We need the palm-side cover of an electric prosthetic hand, 40 a year, each pressed by whatever is gripped, up to 1 kg. Measure from the wrist's centre: x toward the elbow, y toward the back of the hand, z toward the thumb. It hangs from the chassis on three 2.2 mm thread-forming screws at (x, z) = (-56, 18.5), (-55, -19.5) and (-8.8, -22.5), each in a 6 mm round seat whose floor is at y = 1; round the seats the chassis comes down to y = 0. It meets the back cover at y = 3.7, and is drawn to it by an M2.5 cap screw at (-41, -39.5). A 38 mm round wrist adapter enters at y = 2. Finger drives sweep 16.1 mm about axes at y = 12 and x = -78, -88.5, -86.5 and -78, for z = 28, 9, -10 and -29. The thumb's swing housing, 24.6 mm long in the direction (0.93, 0.31, -0.18), is centred on (-31.7, -17.2, 21.8) and must pass through; the heel of the thumb's box swings across the palm beside it. The palm may be 90 mm wide.

The shape is a hand's, with hollows on several slanted axes, and 40 a year won't carry a mould. I print it in PA12 powder, which needs no draft or supports.

The wall is 1.5 mm, and 1.2 round the finger bays. Three solid bosses, 5.4 mm across with 1.7 mm pilots, reach up to the floors of the chassis's 6 mm seats. The edge screw's head sinks into a 5.2 mm counterbore, and a boss inside keeps 1.2 mm of wall round it where the skin alone would be cut through. The head's seat lies at y = -2, which brings the head just below the skin: from a seat at y = -4 its outer rim would stand about 0.8 mm proud of the palm's curved edge, where it can catch on cloth. The screw is 10 mm long and ends at y = 8, through the back cover's nut.

Each finger gets a bay reaching 17 mm behind its axis, 0.9 mm beyond the sweep of its drive. A shallow hollow follows the heel of the thumb's box with 0.5 mm of air, and a stepped window lets the swing housing and the thumb's leads through. The wrist opening is 38.5 mm across. Three 1.8 mm holes also go through the palm.

The part in CadQuery (millimetres):

```python
"""Palm shell."""

import math
import cadquery as cq

MODULE = 0.5
TEETH = 25
WORM_D = 6
CENTRES = (WORM_D + MODULE * TEETH) / 2
CAGE_HALF = 6.6
CAGE_WALL = 6
BELLY_R = 4
END_PLAY = 0.1
BEARING_W = 1.9
BOSS_T = 0.3
OVERRUN = 2
FINGERS = [("index", -78, 59), ("middle", -88.5, 74), ("ring", -86.5, 73), ("little", -78, 73)]
FINGER_PITCH = 19
INDEX_Z = 28
FINGER_Z = [INDEX_Z - k * FINGER_PITCH for k in range(4)]
THUMB_AT, THUMB_LEAN, THUMB_RISE = (-50.9, -47.3, 31.6), 11, 18
SWING = 15
SWING_RANGE = (-28, 77)
BOX_X = 17
BOX_END = 55
BOX_HALF = 10
BOX_TOP = 8
BOX_BOTTOM = -17
BOX_EDGE_R = 1
BOX_HEEL_X = 45
KEEL_X = 29
KEEL_Z = -23
KEEL_HALF = 10
SWING_HALF = KEEL_HALF + BOSS_T + END_PLAY + BEARING_W
SWING_BLOCK_X = 10
ORIGIN = (0, 0, 0)
SWING_AXES = cq.Location(THUMB_AT, (0, THUMB_LEAN, 0)) * cq.Location(ORIGIN, (0, 0, THUMB_RISE))
THUMB = SWING_AXES * cq.Location(ORIGIN, (90 - SWING, 0, 0))
SWING_UNIT = THUMB * cq.Location((KEEL_X, 0, KEEL_Z), (SWING, 0, 0)) * cq.Location(ORIGIN, (0, 0, -90))
PALM = [(x, z0, z1, back, front, (2.6, 8 if x < -50 else 5), -6) for x, z0, z1, back, front in [
    (-84, -38, 37, -24.5, 0), (-70, -41, 38, -25.5, 2), (-58, -43, 38, -26, 8), (-46, -44, 36.5, -26, 16.5),
    (-32, -43, 34, -26, 18.5), (-18, -41, 30, -26, 19.5), (-9, -38.6, 26.7, -25.5, 20), (-3, -35.8, 25.2, -25.2, 20.6), (1.5, -31.6, 23.4, -24, 20.4)]]
WALL, SEAM_Y, HEEL_R = 1.5, 3.7, 1
BAY_DEPTH, BAY_TOP, FAIRING = 17, 19.2, 8  # the room in which each knuckle turns
PALM_HOLES = [(-26, 8.5), (-28, -16.5), (-14, -24)]
EDGE_SCREW = (-41, -39.5)
EDGE_SCREW_Y = -2  # the seat of the edge screw's head, deep enough to keep its rim below the skin
EDGE_SINK_D, EDGE_SINK_WALL = 5.2, 1.2  # the edge screw's counterbore, and its wall inside the palm
PALM_BOSSES, COVER_BOSSES = [(-56, 18.5), (-55, -19.5), (-8.8, -22.5)], [(-38, 28), (-9.5, -29)]
PLATE_UNDER = 1
PLATE_TOP = 5
PLATFORM_X = (-10, -6)
WRIST_Y = 2
WRIST_D = 38
PILOT_D = 1.7  # for a 2.2 thread-forming screw
CLEAR = {1.6: 1.8, 2: 2.3, 2.2: 2.5, 2.5: 2.9, 3: 3.4, 4: 4.5}


def section(x, y0, y1, z0, z1, n, mid):
    """The outline across X at x: y0 to y1 wide at height mid, z0 to z1 high. n (above, below): 2 an ellipse, 3 full, 6 nearly square."""
    y, half, edges = (y0 + y1) / 2, (y1 - y0) / 2, []
    for high, power in zip((z1 - mid, z0 - mid), n):
        turns = [k * math.pi / 400 for k in range(401)]
        rise = [abs(math.sin(t)) ** (2 / power) if 0 < k < 400 else 0 for k, t in enumerate(turns)]
        fine = [cq.Vector(x, y + half * math.copysign(abs(math.cos(t)) ** (2 / power), math.cos(t)), mid + high * r) for t, r in zip(turns, rise)]
        run = [0]
        for a, b in zip(fine, fine[1:]):
            run.append(run[-1] + (b - a).Length)
        points, i = [fine[0]], 0
        for k in range(1, 12):
            s = run[-1] * k / 12
            while run[i + 1] <= s:
                i += 1
            points.append(fine[i] + (fine[i + 1] - fine[i]) * ((s - run[i]) / (run[i + 1] - run[i])))
        points.append(fine[-1])
        ways = [cq.Vector(0, 0, way * high).normalized() * (run[-1] / 12) for way in (1, -1)]
        edges.append(cq.Edge.makeSpline(points, tangents=ways, parameters=list(range(13)), scale=False))
    return cq.Wire.assembleEdges(edges)


def rounded(s, depth):
    """Rows that close the end s over depth, flat with an edge of that radius."""
    x, y0, y1, z0, z1, n, mid = s
    out = []
    for f in (0.12, 0.2, 0.3, 0.4, 0.5, 0.6, 0.7, 0.8, 0.87, 0.93, 0.97, 0.99, 1):
        edge = abs(depth) * (1 - f)
        out.append((x + depth * (1 - math.sqrt(1 - f * f)), y0 + edge, y1 - edge, z0 + edge, z1 - edge, n, mid))
    return out


def even(rows):
    """Rows at even steps, on curves that pass through the given ones and never overshoot them: a loft through uneven sections bulges."""
    flat = [(*r[:5], *r[5], r[6]) for r in rows]
    steps = [math.hypot(b[0] - a[0], max(abs(v - u) for u, v in zip(a[1:5], b[1:5]))) for a, b in zip(flat, flat[1:])]
    rates = [[(v - u) / h for u, v in zip(a, b)] for a, b, h in zip(flat, flat[1:], steps)]
    slopes = [rates[0], *([2 * p * q / (p + q) if p * q > 0 else 0 for p, q in zip(a, b)] for a, b in zip(rates, rates[1:])), rates[-1]]
    out, count = [], min(max(round(sum(steps) / 7), 30), 44)
    for i in range(count):
        s, k = i * sum(steps) / (count - 1), 0
        while k < len(steps) - 1 and s > steps[k]:
            s, k = s - steps[k], k + 1
        t, h = s / steps[k], steps[k]
        r = [(1 + 2 * t) * (1 - t) ** 2 * a + t * (1 - t) ** 2 * h * p + t * t * (3 - 2 * t) * b + t * t * (t - 1) * h * q for a, b, p, q in zip(flat[k], flat[k + 1], slopes[k], slopes[k + 1])]
        out.append((*r[:5], (r[5], r[6]), r[7]))
    return out


def body(rows, wall=0.0):
    """A smooth solid along X through rows (x, y0, y1, z0, z1, n, mid), laid on the XZ plane, with a rounded edge at its last end.
    With wall: the room inside, which runs past the open first end."""
    if wall:
        slope = lambda k, i: (rows[min(k + 1, len(rows) - 1)][i] - rows[max(k - 1, 0)][i]) / (rows[min(k + 1, len(rows) - 1)][0] - rows[max(k - 1, 0)][0])
        inner = [(r[0], *(r[i] + wall * math.hypot(1, slope(k, i)) * (1 if i % 2 else -1) for i in range(1, 5)), *r[5:]) for k, r in enumerate(rows)]
        rows = [(inner[0][0] - 1, *inner[0][1:]), *inner[1:]]
    last = (rows[-1][0] - wall, *rows[-1][1:])
    rows = even(rows[:-1] + rounded(last, -max(HEEL_R - wall, 1))[::-1])
    at = cq.Location(cq.Plane.named("XZ"))
    return cq.Workplane(obj=cq.Solid.makeLoft([section(*r).moved(at) for r in rows]))


def outline(plane, *points):
    """A polygon on a workplane; a third number rounds that corner."""
    corners = []
    for k, p in enumerate(points):
        at = cq.Vector(p[0], p[1], 0)
        if len(p) == 2 or not p[2]:
            corners.append([at])
            continue
        u, v = ((cq.Vector(q[0], q[1], 0) - at).normalized() for q in (points[k - 1], points[(k + 1) % len(points)]))
        half = math.acos(u.dot(v)) / 2
        corners.append([at + u * (p[2] / math.tan(half)), at + (u + v).normalized() * (p[2] / math.sin(half) - p[2]), at + v * (p[2] / math.tan(half))])
    sketch = plane.moveTo(corners[0][-1].x, corners[0][-1].y)
    for corner in corners[1:] + corners[:1]:
        sketch = sketch.lineTo(corner[0].x, corner[0].y)
        if len(corner) == 3:
            sketch = sketch.threePointArc((corner[1].x, corner[1].y), (corner[2].x, corner[2].y))
    return sketch.wire()


def oblong(plane, u0, u1, v0, v1, r=0):
    return outline(plane, (u0, v0, r), (u1, v0, r), (u1, v1, r), (u0, v1, r))


def across(y):
    """The workplane at height y, which faces -Y."""
    return cq.Workplane("XZ", origin=(0, y, 0))


def box_side(plane):
    return outline(plane, (BOX_X, BOX_BOTTOM), (BOX_HEEL_X, BOX_BOTTOM, 4), (BOX_END, -5, 4), (BOX_END, BOX_TOP, BOX_EDGE_R), (BOX_X, BOX_TOP))


KNUCKLES = [(x, z) for (_, x, _), z in zip(FINGERS, FINGER_Z)]


def knuckle_bays(part, by):
    for k, (x, z) in enumerate(KNUCKLES):
        low, high = z - FINGER_PITCH / 2 - by, z + FINGER_PITCH / 2 + by + 10 * (k == 0)
        bay = outline(
            cq.Workplane("XY", origin=(0, 0, low)),
            (-100, -30), (x + BAY_DEPTH + by, -30), (x + BAY_DEPTH + by, BAY_TOP + by, 2 + by), (-100, BAY_TOP + by),
        ).extrude(high - low)
        part = part.cut(bay)
    edge = [(x + FAIRING + by, z + side * 6) for x, z in KNUCKLES for side in (1, -1)]
    fairing = outline(across(40), (edge[0][0], 50), *[(*p, 3) for p in edge[1:-1]], (edge[-1][0], -50), (-100, -50), (-100, 50)).extrude(70)
    return part.cut(fairing)


def thumb_hollow(by):
    """The room that the heel of the thumb box takes when the thumb swings across the palm."""
    heel = (
        box_side(across(BOX_HALF + by))
        .offset2D(by, "arc")
        .extrude(2 * (BOX_HALF + by))
        .intersect(oblong(cq.Workplane("YZ"), -BOX_HALF - by, BOX_HALF + by, BOX_BOTTOM - by, 20, 2.5 + by).extrude(70))
    )
    swung = SWING_UNIT * cq.Location(ORIGIN, (0, 0, 90)) * cq.Location(ORIGIN, (OVERRUN - SWING_RANGE[0], 0, 0))
    return cq.Workplane(obj=heel.val().moved(swung * cq.Location((-KEEL_X, 0, -KEEL_Z))))


def palm_skin():
    """Palm shell and back cover as one hollow body, with their bosses."""
    room = (
        knuckle_bays(body(PALM, WALL), 1.2)
        .cut(thumb_hollow(0.5 + WALL))
        .cut(across(PLATE_UNDER).pushPoints(PALM_BOSSES).circle(5.4 / 2).extrude(30))
        .cut(across(PLATE_TOP).pushPoints(COVER_BOSSES).circle(6.6 / 2).extrude(-30))
        .cut(oblong(across(30), EDGE_SCREW[0] - 4, EDGE_SCREW[0] + 4, -55, EDGE_SCREW[1] + 2.7, 1).extrude(60))
        .cut(across(EDGE_SCREW_Y + EDGE_SINK_WALL).pushPoints([EDGE_SCREW]).circle(EDGE_SINK_D / 2 + EDGE_SINK_WALL).extrude(20))
    )
    return (
        knuckle_bays(body(PALM), 0)
        .cut(thumb_hollow(0.5))
        .cut(room)
        .cut(cq.Workplane("YZ", origin=(PLATFORM_X[1] - 0.3, WRIST_Y, 0)).circle((WRIST_D + 0.5) / 2).extrude(12))
    )


p = (
    palm_skin()
    .cut(oblong(across(40), -100, 10, -60, 60).extrude(40 - SEAM_Y))
    .cut(across(PLATE_UNDER).pushPoints(PALM_BOSSES).circle(PILOT_D / 2).extrude(6.5))
    .cut(across(PLATE_UNDER).pushPoints(PALM_HOLES).circle(1.8 / 2).extrude(30))
    .cut(across(EDGE_SCREW_Y).pushPoints([EDGE_SCREW]).circle(CLEAR[2.5] / 2).extrude(-10))
    .cut(across(EDGE_SCREW_Y).pushPoints([EDGE_SCREW]).circle(EDGE_SINK_D / 2).extrude(20))
)
# Window for the swing unit and the thumb's leads
for rear, floor in ((22, -11.5), (6, -16)):
    window = oblong(cq.Workplane("XY", origin=(0, 0, floor)), -10.2, SWING_BLOCK_X + 0.25, -SWING_HALF - 0.8, rear, 1.5).extrude(15 - floor)
    p = p.cut(cq.Workplane(obj=window.val().moved(SWING_UNIT)))
belly = oblong(cq.Workplane("YZ", origin=(8, 0, 0)), -CAGE_HALF - 0.3, CAGE_HALF + 0.3, -14, CAGE_WALL - CENTRES + 0.3, BELLY_R).extrude(5)
p = p.cut(cq.Workplane(obj=belly.val().moved(SWING_UNIT)))

result = p
```
